We need 20 first-stage gear wheels a year for a flapping aircraft where every hundredth of a gram counts. The wheel turns at 9,000 rpm and takes up to 0.58 mN·m from an acetal pinion of 8 teeth, module 0.3, 20°, profile shift +0.3, on 7.2 mm centres; the ratio is 5 to 1. It passes the torque to a knurled acetal spigot, 1.62 mm across and 1.1 mm long. With the spigot's rear end as datum, the driving pinion's teeth reach from 0 to 2.7 mm forward, a post stands 0.1 mm behind, and another wheel's disc begins at 1.7 mm. A 1.6 mm hub also turns 7.2 mm from this wheel's axis. The finest hob is module 0.3.

Five times 8 teeth makes 40. The pinion's +0.3 shift is matched by −0.3 here, which keeps the 7.2 mm centres. The wheel is then 12.4 mm across and passes the neighbouring hub by 0.19 mm.

PA12 is light and runs well against acetal. The tooth force is only 0.58 / 6 mm = 0.1 N, so the disc can be 0.5 mm thick. A hub 3 mm across adds 0.6 mm behind it, so the 1.6 mm bore is as long as the spigot, 1.1 mm with its lead-in. The press needs no glue.

Six 2.5 mm holes take out about a quarter of the disc and leave a rim of nearly 0.7 mm under the teeth. The blank is turned and hobbed as a full disc between backing plates. The holes come last, because a pierced disc this thin would bend under the hob.

The model, in build123d:

```python
"""Idler wheel."""

import math
from build123d import *

LEAD_IN = 0.1  # the chamfer on the bore's front end, where the spigot enters
MOUTH = 0.2  # the usual chamfer of a drilled hole; this bore has LEAD_IN instead
MODULE = 0.3  # the finest hob; 8 and 40 teeth keep the ratio, wheel size and centres of 12 and 60 at module 0.2
PRESSURE_ANGLE = 20
PINION_TEETH = 8
WHEEL_TEETH = 40
SHIFT = 0.3  # plus on the pinions, minus on the wheels
BACKLASH = {PINION_TEETH: 0.01, WHEEL_TEETH: 0.07}  # off the teeth
WHEEL_T = 0.5
LIGHTENING_HOLES = 6
LIGHTENING_D = 2.5
LIGHTENING_R = 3.6
IDLER_HUB_D = 3
IDLER_HUB_L = 0.6
SPIGOT_BORE = 1.6
BASE = (Align.CENTER, Align.CENTER, Align.MIN)


def sin(degrees):
    return math.sin(math.radians(degrees))


def cos(degrees):
    return math.cos(math.radians(degrees))


def polar(r, degrees):
    return r * cos(degrees), r * sin(degrees)


def tip_d(teeth, shift):
    return MODULE * (teeth + 2 + 2 * shift)


def gear_outline(teeth, shift):
    """Involute spur teeth, the first on the X axis."""
    pitch_r, tip_r = MODULE * teeth / 2, tip_d(teeth, shift) / 2
    base_r, root_r = pitch_r * cos(PRESSURE_ANGLE), tip_r - 2.25 * MODULE
    thickness = MODULE * (math.pi / 2 + 2 * shift * math.tan(math.radians(PRESSURE_ANGLE))) - BACKLASH[teeth]

    def half(r):
        involute = [math.tan(a) - a for a in (math.acos(base_r / pitch_r), math.acos(min(base_r / r, 1)))]
        return math.degrees(thickness / 2 / pitch_r + involute[0] - involute[1])

    flank_r, step = max(base_r, root_r), 360 / teeth
    radii = (flank_r, (flank_r + tip_r) / 2, tip_r)
    with BuildSketch(mode=Mode.PRIVATE) as outline:
        with BuildLine():
            for at in (k * step for k in range(teeth)):
                rising, falling = ([polar(r, at + side * half(r)) for r in radii] for side in (-1, 1))
                ThreePointArc(*rising)
                Line(rising[-1], falling[-1])
                ThreePointArc(*falling)
                Polyline(*[polar(r, at + half(r)) for r in sorted({flank_r, root_r}, reverse=True)],
                         *[polar(r, at + step - half(r)) for r in sorted({flank_r, root_r})])
        make_face()
    return outline.sketch


def drilled(d, depth, lead=MOUTH):
    """The room of a hole with a lead-in, from the origin down."""
    with BuildPart(mode=Mode.PRIVATE) as room:
        with BuildSketch(Plane.XZ):
            Polygon((0, 0), (0, -depth), (d / 2, -depth), (d / 2, -lead), (d / 2 + lead, 0), align=None)
        revolve(axis=Axis.Z)
    return room.part


hub_d = IDLER_HUB_D
hub_l = IDLER_HUB_L + WHEEL_T
disc_at = IDLER_HUB_L
bore = SPIGOT_BORE
lead = LEAD_IN

with BuildPart() as gear:
    with BuildSketch(Plane.XY.offset(disc_at)):
        add(gear_outline(WHEEL_TEETH, -SHIFT))
        with PolarLocations(LIGHTENING_R, LIGHTENING_HOLES):
            Circle(LIGHTENING_D / 2, mode=Mode.SUBTRACT)
    extrude(amount=WHEEL_T)
    Cylinder(hub_d / 2, hub_l, align=BASE)
    with Locations((0, 0, hub_l)):
        add(drilled(bore, hub_l, lead), mode=Mode.SUBTRACT)

result = gear.part
```
